If a hard side blow bends a rover's suspension arm inward, its rear knee must land on something before it reaches the body. This block stands on the side wall and carries a 3 mm metal rubbing plate cut to the block's outline.

- Datum: midway between two M4 screws, one above the other and 24 mm apart, that pass through plate, block and wall into a bulkhead.
- The wall ends 38 mm above and 38 mm below the datum. Over it, from 9 mm ahead of the datum forward, lies a lid that lifts off upward; its end is flush with the wall's outer face.
- The knee's centre lies 37 mm ahead of the datum and 6 mm below it.
- The knee's screw heads run 37 mm off the wall. Leave them at least 12 mm free in normal running, and catch them within 20 mm.
- Offer a face of at least 90 × 85 mm.
- Load: 900 N inward, rarely.
- Full sun. Two a year, as light as possible.

The load is rare and spreads over a large face, so plastic is enough, and two blocks a year suit printing. ASA bears the sun.

The block is 18 mm thick. With the 3 mm plate it stands 21 mm off the wall, which leaves 16 mm to the knee's screw heads, and still nearly 14 mm over the pad's own screw heads.

Its face is 104 × 98 mm with 16 mm corners. The centre lies 19 mm ahead of the screws, which brings the face toward the knee, and 3 mm above their middle.

Four slots, each 74 mm high, run right through and remove about half the plastic. They leave ribs about 5 mm wide, and one of 16.5 mm that surrounds both screws. The block reaches 14 mm above the wall and 8 mm below it, so of the remaining 51 cm² about 31 cm² bears on the wall, and carries 900 N at under 0.3 MPa.

The lid's end is flush with the wall, so a flat back would touch it, and the blocks on both sides would leave the lid no clearance. From the wall's top edge upward, 35 mm above the block's centre, the back is therefore set in by 1 mm. This makes the left and right blocks mirror images: the program builds the right one, and the left one is printed from the same file, mirrored. Both are printed with the front face down, so that the step needs no support.

CAD program (build123d, mm):

```python
"""Right side pad; the left one is its mirror image. The origin is the centre of the back, y points up, and the brief's datum lies at x = -19, y = -3."""

from build123d import *

CLEAR = {3: 3.4, 4: 4.5, 5: 5.5, 6: 6.6, 8: 8.4, 10: 10.5}  # clearance holes
BELLY = 270
WALL_H = 76
MID_Z = BELLY + WALL_H / 2
BULKHEADS_Y, BULKHEAD_PITCH = (88, -185), 24
PAD_Y, PAD_Z, PAD_SIZE, PAD_T = -166, 311, (104, 98), 18
LID_GAP = 1  # between the pad's back and the end of the lid


def outline(points, radius=0, plane=Plane.XY):
    with BuildSketch(plane, mode=Mode.PRIVATE) as shape:
        Polygon(*points, align=None)
        if radius:
            fillet(shape.vertices(), radius)
    return shape.sketch


def slab(w, h, radius=0, at=(0, 0), plane=Plane.XY):
    return outline([(at[0] + x * w / 2, at[1] + y * h / 2) for x, y in ((-1, -1), (1, -1), (1, 1), (-1, 1))], radius, plane)


def holes(points, d):
    with Locations(*points):
        Cylinder(d / 2, 400, mode=Mode.SUBTRACT)


PAD_HOLES = [(BULKHEADS_Y[1] - PAD_Y, MID_Z - PAD_Z + z) for z in (-BULKHEAD_PITCH / 2, BULKHEAD_PITCH / 2)]


def side_pad(thickness):
    """x runs forward."""
    extrude(slab(*PAD_SIZE, 16), thickness)
    extrude(slab(13, 74, 6, (16, 0)), thickness, mode=Mode.SUBTRACT)
    holes(PAD_HOLES, CLEAR[4])


with BuildPart() as pad:
    side_pad(PAD_T)
    for x, w in ((-37, 20), (-3, 15), (37, 19)):
        extrude(slab(w, 74, 6, (x, 0)), PAD_T, mode=Mode.SUBTRACT)  # under the wear plate
    wall_top = BELLY + WALL_H - PAD_Z
    extrude(slab(2 * PAD_SIZE[0], PAD_SIZE[1], at=(0, wall_top + PAD_SIZE[1] / 2)), LID_GAP, mode=Mode.SUBTRACT)  # clears the lid

result = pad.part
```
